- **Job:** joins the rotating bell of a drone motor to its bearings and centres the propeller. One shaft must suit motors that stand and motors that hang, so 28 N of thrust can pull it out of the bearings or push it in.
- **Datum:** the mounting deck's face on the axis; z toward the propeller, in mm.
- **Bearings:** 6 bore, from z -1 to 4 and from 17.5 to 22.5. At least one inner ring must slide, for preload.
- **Spacers:** a shim and a spring ring, each 1 thick, lie outside the bearings, one at each end.
- **Retention:** clip DIN 6799 size 5, just beyond the lower spacer.
- **Bell:** reamed bore 6.2, from z 23.5 to 29. It must sit without play.
- **Propeller hub:** 4 bore through to z 37.5, to be centred up to z 33, with a recess 7.2 x 1.2 on the bell's face and a 0.4 chamfer where the bore leaves it.
- **Room:** a circuit board lies at z -5. The thermal pad on it reaches up to z -3.5 and has a hole of 9 round the axis.
- **Number:** 600 a year.

If the whole shaft had one diameter, a fit tight enough for the bell would have to be forced through both bearings. So I step it. The journal is 5.98 mm and slides through the bell and both inner rings. Only 4.2 mm near the head grow to 6.22 mm and are pressed into the bell, after a 0.8 mm taper that leads them in.

A head of 7 x 1 mm rests on the bell and takes the thrust when the propeller pulls outward: 28 N on about 8 mm² is 3.4 MPa. A groove of 5 mm diameter holds the clip at the other end. The shaft stops at z -3.9, 1.1 mm clear of the board.

Above the head a 3.96 mm pilot centres the propeller, with a 0.5 mm bevel at its root.

It is turned in 420 stainless, which can be hardened. Journal and seat are then ground together, so that bell and bearings run on one axis. In a plain corner under the head the wheel would leave a radius of 0.1 mm or more, which would hold the head off the sharp edge of the bell's bore. So the seat ends in an undercut beside the head, 0.5 mm wide and 0.1 mm deep, where the wheel runs out. It is turned with a tip radius of 0.1 mm at most, so that its own corner doesn't hold the head off either.

The part in build123d (millimetres):

```python
"""Motor shaft. Stepped: the journal slides through bell and bearings, and only the seat is pressed. Its head holds the bell against the thrust, the clip holds it in the bearings."""

from build123d import *

PILOT_H = 1
BASE_TOP = 22.5
BEARING_BORE = 6
BEARING_W = 5
BEARING_Z = (-PILOT_H, BASE_TOP - BEARING_W)
BELL_ROOF = 23.5
BOSS_TOP = 29
PROP_PILOT = 4
SHAFT_HEAD_D, SHAFT_HEAD_T, SHAFT_END, SHAFT_TOP, SHAFT_BLEND = 7, 1, -3.9, 33, 0.5
JOURNAL_D = BEARING_BORE - 0.02  # ground to 5.98 to 5.99, so that both inner rings slide on
SHAFT_SEAT_D, SHAFT_PRESS, SHAFT_LEAD_IN = 6.2, 0.02, 0.8  # the bell's reamed bore clears the journal, and is pressed only onto the step under the head
SHAFT_UNDERCUT = (0.5, 0.1)  # width and depth, beside the head, where the grinding wheel runs out; tip radius 0.1 at most
SHIM_T = BELL_ROOF - BASE_TOP  # room of the shim at one end of the bearings, and of the wave spring at the other
CLIP_D, CLIP_T = 5, 0.7  # DIN 6799 5
CLIP_Z = BEARING_Z[0] - SHIM_T - CLIP_T


def outline(points, plane=Plane.XY, inset=0, radius=0):
    """A polygon on a plane, drawn in by inset, its corners rounded."""
    with BuildSketch(plane) as sketch:
        Polygon(*points, align=None)
        if inset:
            offset(amount=-inset, kind=Kind.INTERSECTION)
        if radius:
            fillet(sketch.vertices(), radius)
    return sketch.sketch


def about_z(profile):
    return outline(profile, Plane.XZ)


SHAFT_TIP = (JOURNAL_D / 2 - 0.3, SHAFT_END)
SHAFT_GROUND = [(JOURNAL_D / 2, SHAFT_END + 0.3), (JOURNAL_D / 2, BELL_ROOF), *[((SHAFT_SEAT_D + SHAFT_PRESS) / 2, z) for z in (BELL_ROOF + SHAFT_LEAD_IN, BOSS_TOP - SHAFT_UNDERCUT[0])]]
SHAFT_RUNOUT = [((SHAFT_SEAT_D + SHAFT_PRESS) / 2 - SHAFT_UNDERCUT[1], z) for z in (BOSS_TOP - SHAFT_UNDERCUT[0], BOSS_TOP)]
SHAFT_HEAD = [(SHAFT_HEAD_D / 2, BOSS_TOP), (SHAFT_HEAD_D / 2, BOSS_TOP + SHAFT_HEAD_T),
              (PROP_PILOT / 2 - 0.02 + SHAFT_BLEND, BOSS_TOP + SHAFT_HEAD_T), (PROP_PILOT / 2 - 0.02, BOSS_TOP + SHAFT_HEAD_T + SHAFT_BLEND),
              (PROP_PILOT / 2 - 0.02, SHAFT_TOP - 0.3), (PROP_PILOT / 2 - 0.3, SHAFT_TOP)]

with BuildPart() as part:
    revolve(about_z([(0, SHAFT_END), SHAFT_TIP, *SHAFT_GROUND, *SHAFT_RUNOUT, *SHAFT_HEAD, (0, SHAFT_TOP)]), Axis.Z)
    revolve(about_z([(CLIP_D / 2, CLIP_Z), (BEARING_BORE, CLIP_Z), (BEARING_BORE, CLIP_Z + CLIP_T + 0.05), (CLIP_D / 2, CLIP_Z + CLIP_T + 0.05)]), Axis.Z, mode=Mode.SUBTRACT)

result = part.part
```
